When the fan stops, dirt must not fall back out of a robot cleaner's dust box. We need a valve over the top of its inlet riser.

Measure y forward from the robot's centre line across, in the box's top view. The riser's opening is 43.1 mm wide and runs from y 8.5 to 15.5. Its rim is level with a flat shelf that ends at y -12.6; between shelf and riser lies the open dust space. A filter's fence stands on the shelf at y -25.1, and the filter behind it should not be hit by incoming dirt. Above the rim 12 mm is free.

Air comes up at 2 litres a second, and no more than about 10 Pa may be spent on opening. Dry dust and sand; 100,000 a year.

Ten pascals on the opening give only 43 × 7 mm × 10 Pa = 3 mN, too little for a hinged plate with any friction. A film that bends has no pivot to clog. It is die-cut from PET, 48 by 39 mm, with rounded corners.

The rear 8 mm is taped to the shelf. From there the film reaches forward over the dust space and lies on the riser's rim, overlapping the opening by about 2.5 mm in front and at the sides. With its root at the rear, it opens toward the front and throws the dirt away from the filter.

The long free length makes it soft. At 0.05 mm thick, a bending estimate gives a lift of about 7 mm over the riser at 10 Pa. At 0.1 mm it would be eight times as stiff and lift less than 1 mm.

The model, in build123d:

```python
"""Inlet flap. A film that is taped to the box's shelf and lies on the riser. 10 Pa lift it by 7, and it throws the dirt away from the filter. Heights count from the floor under the robot."""

from build123d import *

THIN = 1.6
DRAFT = 1
WELL_Z = 52.4
SHELF_Z = WELL_Z + THIN
FLAP_SIZE = (48, 39)
FLAP_T = 0.05
FLAP_Y = -1.5
ADD = Mode.ADD


def raised(outline, z0, z1, draft=DRAFT, mode=ADD, blend=0):
    """Extrudes a plan outline from z0 up or down to z1, narrowing by the draft; blend rounds the edges at z1."""
    with BuildPart() as feature:
        extrude(outline, amount=abs(z1 - z0), dir=(0, 0, 1), taper=draft)
        if blend:
            fillet(feature.edges().group_by(Axis.Z)[-1], blend)
    solid = feature.part if z1 > z0 else feature.part.mirror(Plane.XY)
    add(solid.moved(Location((0, 0, z0))), mode=mode)


def pad(size, corner=0, spots=((0, 0),), angle=0):
    """Rectangles in plan."""
    with BuildSketch() as plan:
        with Locations(*spots):
            if corner:
                RectangleRounded(*size, corner, rotation=angle)
            else:
                Rectangle(*size, rotation=angle)
    return plan.sketch


with BuildPart() as flap:
    raised(pad(FLAP_SIZE, 3, [(0, FLAP_Y)]), SHELF_Z, SHELF_Z + FLAP_T, 0)

result = flap.part
```
